- Job: bolts a servo motor to its machine, carries the front bearing and shaft seal, and closes the stator housing.
- Datum: mounting face, z = 0, positive into the motor.
- Machine: 95 mm pilot bore, at least 5 deep; M8 bolts on a 130 circle at 45°; 110 square face.
- Stator housing: face at z = 12, bore 102; M5 threads on a 112 circle at 59° and every 90° on. Joint sealed by a 1.5 mm O-ring.
- Bearing 47 x 14 from z = 7 to 21, held both ways; a DIN 472 ring goes behind it.
- Seal 42 x 7 from z = -3 to 4. A circlip for the 20 mm shaft must pass from the front to z = 6.
- Beyond radius 28.5, the winding needs everything behind z = 23.
- Loads: 740 N across the bearing, 18 N m, 9 kg of motor.
- Dust and hose-down, IP65.
- 10,000 a year.

The four bolt corners must be solid through 12 mm, while the middle needs only a thin web. Such thick corners tend to trap pores in pressure die casting, so this is a gravity die casting in A356, turned on both sides.

The web is 4 mm thick, with eight ribs running out from the bearing boss to carry its 740 N. The boss keeps a 4.5 mm wall round the 47 mm seat and runs on to z = 26, which leaves 3 mm of metal behind the circlip groove. At radius 28 it stays inside the winding.

A 35 mm hole joins the seal and bearing seats. Its edge is the bearing's front shoulder, and the shaft's circlip passes through it.

The rear spigot is 5 mm long, with 0.04 mm of play in the 102 bore and a groove 1.2 deep that squeezes the O-ring by 20%. The M5 heads are sunk 5.5 mm, below the mounting face.

The part in CadQuery (millimetres):

```python
"""Front flange."""

import math
import cadquery as cq

STOCK, FLANGE_STOCK = 0.5, 1.2  # machining stock on pressure and gravity die castings
LEAD_IN = 0.5
FLANGE, FLANGE_T, FLANGE_R, FLANGE_DRAFT = 110, 12, 8, 1.4
PILOT_D, PILOT_H, MOUNT_CIRCLE, MOUNT_D, MOUNT_MOUTH = 95, 5, 130, 9, 11
DISH_D, DISH_Z, HUB_D, HUB_Z = 85, -1.5, 58, -3
TIE_CIRCLE, TIE_ANGLE, TIE_HOLE, TIE_SINK_D, TIE_SINK = 112, 59, 5.5, 10, 5.5
WEB_Z, RIB_T = 2.5, 3  # inner face of the end covers' webs, and their ribs
BORE = 102
SPIGOT_L, SPIGOT_PLAY, SPIGOT_WALL = 5, 0.04, 3.5
GROOVE_AT = 1.1
GROOVE_W = 2
GROOVE_DEEP = 1.2
SEAL = (20, 42, 7)
FRONT_BEARING = (20, 47, 14)
FRONT_BEARING_Z, FRONT_BOSS_Z, SEAL_LAND_D, BOSS_WALL = 7, 26, 35, 4.5
FRONT_SHOULDER_Z = FRONT_BEARING_Z + FRONT_BEARING[2]
BORE_CLIP = (49.5, 1.85, 1.75, 41.5)


def tan(degrees):
    return math.tan(math.radians(degrees))


def outline(points):
    """A sketch through points (x, y), or (x, y, corner radius)."""
    corners = [p[:2] for p in points]
    sketch = cq.Sketch().polygon([*corners, corners[0]])
    for p in points:
        if len(p) > 2:
            sketch.reset().vertices(cq.selectors.NearestToPointSelector((p[0], p[1], 0))).fillet(p[2])
    return sketch.reset()


def turned(points):
    """The solid revolved about z from the half section through points (r, z)."""
    return cq.Workplane("XZ").placeSketch(outline(points)).revolve(360, (0, 0, 0), (0, 1, 0))


def band(bore, outside, z0, z1):
    """A plain ring."""
    return turned([(bore / 2, z0), (outside / 2, z0), (outside / 2, z1), (bore / 2, z1)])


def cast_spigot(bore, z, way, floor, stock=STOCK):
    """Half section of a spigot as cast, on the face at z, pointing that way; its inside runs down to floor."""
    r, tip = bore / 2, z + way * (SPIGOT_L + stock)
    return [(r + stock + SPIGOT_L * tan(3), z + way * stock, stock + 0.3), (r + stock, tip), (r - SPIGOT_WALL, tip),
            (r - SPIGOT_WALL - abs(tip - floor) * tan(5), floor, stock + 0.5)]


def spigot_line(bore, z, way):
    """The turned line of that spigot, from its tip out along the face."""
    r, tip = (bore - SPIGOT_PLAY) / 2, z + way * SPIGOT_L
    return [(r - SPIGOT_WALL - 1, tip), (r - LEAD_IN, tip), (r, tip - way * LEAD_IN), (r, z), (FLANGE * 0.7, z)]


def groove_walls(z, way):
    return z + way * GROOVE_AT, z + way * (GROOVE_AT + GROOVE_W)


def spigot_cuts(bore, z, way):
    """What the lathe takes off a spigot and its face, and the O-ring's groove."""
    line, clear = spigot_line(bore, z, way), z + way * (SPIGOT_L + 2)
    return [turned([*line, (line[-1][0], clear), (line[0][0], clear)]),
            band(bore - 2 * GROOVE_DEEP, bore + 1, *groove_walls(z, way))]


def seat_cut(d, mouth, floor):
    """A turned bore, from its lead-in down to its shoulder."""
    way = math.copysign(1, floor - mouth)
    return turned([(d / 2 + LEAD_IN + 1, mouth - way), (d / 2, mouth + way * LEAD_IN), (d / 2, floor),
                   (0, floor), (0, mouth - way)])


def ribs(r0, r1, height, count):
    """Drafted radial ribs on an end cover's web."""
    return (
        cq.Workplane("XY", origin=(0, 0, WEB_Z - 1))
        .polarArray((r0 + r1) / 2, 0, 360, count)
        .rect(r1 - r0, RIB_T + 1)
        .extrude(height + 1, taper=4)
    )


def front_flange_casting():
    """The hub is cast shut, under its sprue."""
    stock = FLANGE_STOCK
    boss, seat, back, floor = FRONT_BEARING[1] / 2 + BOSS_WALL, FRONT_BEARING[1] / 2 - stock, FLANGE_T + stock, FRONT_BEARING_Z + stock
    grown = back * tan(FLANGE_DRAFT)
    square = cq.Sketch().rect(FLANGE + 2 * grown, FLANGE + 2 * grown).vertices().fillet(FLANGE_R + grown).reset()
    plate = (
        cq.Workplane("YX", origin=(0, 0, back))
        .placeSketch(square)
        .extrude(back + stock, taper=FLANGE_DRAFT)
        .cut(cq.Workplane("XY").circle(BORE / 2 + 2).extrude(2 * FLANGE_T, both=True))
    )
    cover = turned([
        (FLANGE / 2 - 0.1, -stock), (FLANGE / 2 - 0.1, back), *cast_spigot(BORE, FLANGE_T, 1, WEB_Z, stock),
        (boss + 1, WEB_Z, 1.5), (boss, FRONT_BOSS_Z, 1), (seat, FRONT_BOSS_Z), (seat - 0.75, floor, 1.5), (0, floor), (0, HUB_Z),
        (HUB_D / 2, HUB_Z, 1), (HUB_D / 2 + 1, DISH_Z, 1.5), (DISH_D / 2 - 1, DISH_Z, 1.5), (DISH_D / 2, -PILOT_H, 0.8),
        (PILOT_D / 2 + stock, -PILOT_H), (PILOT_D / 2 + stock + 0.2, -stock, 1.5)])
    return plate.union(cover).union(ribs(boss - 1, BORE / 2 - 2, 9, 8))


def pilot_line():
    return [(PILOT_D / 2 - LEAD_IN - 1, -PILOT_H - 1), (PILOT_D / 2, -PILOT_H + LEAD_IN), (PILOT_D / 2, 0), (FLANGE * 0.7, 0)]


part = front_flange_casting()
for cut in (turned([*pilot_line(), (FLANGE * 0.7, -PILOT_H - 1)]), *spigot_cuts(BORE, FLANGE_T, 1),
            seat_cut(SEAL[1], HUB_Z, HUB_Z + SEAL[2]), seat_cut(FRONT_BEARING[1], FRONT_BOSS_Z, FRONT_BEARING_Z),
            band(0, SEAL_LAND_D, HUB_Z, FRONT_BOSS_Z), band(SEAL[1], BORE_CLIP[0], FRONT_SHOULDER_Z, FRONT_SHOULDER_Z + BORE_CLIP[1])):
    part = part.cut(cut)

# the mounting face, seen from the front: angles run the other way
front = cq.Workplane(cq.Plane((0, 0, 0), (1, 0, 0), (0, 0, -1)))
part = (
    part.copyWorkplane(front)
    .polarArray(MOUNT_CIRCLE / 2, 45, 360, 4)
    .cskHole(MOUNT_D, MOUNT_MOUTH, 90)
)
part = (
    part.copyWorkplane(front)
    .polarArray(TIE_CIRCLE / 2, -TIE_ANGLE, 360, 4)
    .cboreHole(TIE_HOLE, TIE_SINK_D, TIE_SINK)
)

result = part
```
